A hobby servo that drives a walking robot's leg is held by its plastic lugs, which are 2.5 mm thick with 4.2 mm holes made for soft grommets. Here three of the four holes each take a 2 mm self-tapping screw with a 3.8 mm head, and the servo must sit firmly and in its true place, because its stall torque of 0.36 N m is shared by four fixings about 24.5 mm from their common centre. Design the piece that fits between screw and lug; the next hole is 10 mm away, and 180 are needed a year.

The screw's head is smaller than the hole, so on its own it would pull straight through. A flanged bush cures that and centres the screw as well. I turn it from free-cutting brass.

The barrel is 4.1 mm in the 4.2 mm hole, and the bore is 2.2 mm for the 2 mm screw. Together they let the servo shift by 0.15 mm at most. At stall each fixing sees 360 / (4 × 24.5) = 3.7 N, which is nothing for brass.

The length matters more. The barrel is 2.2 mm long in a 2.5 mm lug, so it can't touch bottom before the flange does, and the screw really clamps the plastic. The flange is 5.8 mm across and 0.5 mm thick, and a small lead-in at the barrel's end helps it into the hole.

The part in FreeCAD (millimetres):

```python
"""Lug bush."""

import FreeCAD as App
import Part
from FreeCAD import Vector

STD_LUG = 25.5
STD_LUG_TOP = 28
STD_LUG_HOLE = 4.2
CLEAR = 2.2
LUG_FIT, LUG_REACH, LUG_FLANGE = STD_LUG_HOLE - 0.1, STD_LUG_TOP - STD_LUG - 0.3, 0.5  # the barrel stops 0.3 short of the lug's thickness, so that the screw clamps the lug


def flanged(bore_d, d, length, flange_d, flange, lead=0.3):
    """A flange below z = 0, and a barrel with a lead-in above it."""
    return [(bore_d / 2, -flange), (flange_d / 2, -flange), (flange_d / 2, 0), (d / 2, 0), (d / 2, length - lead), (d / 2 - lead, length), (bore_d / 2, length)]


LUG_BUSH = flanged(CLEAR, LUG_FIT, LUG_REACH, 5.8, LUG_FLANGE)
profile = [Vector(r, 0, z) for r, z in LUG_BUSH]

face = Part.Face(Part.makePolygon(profile + profile[:1]))
result = face.revolve(Vector(0, 0, 0), Vector(0, 0, 1), 360)
Part.show(result)
```
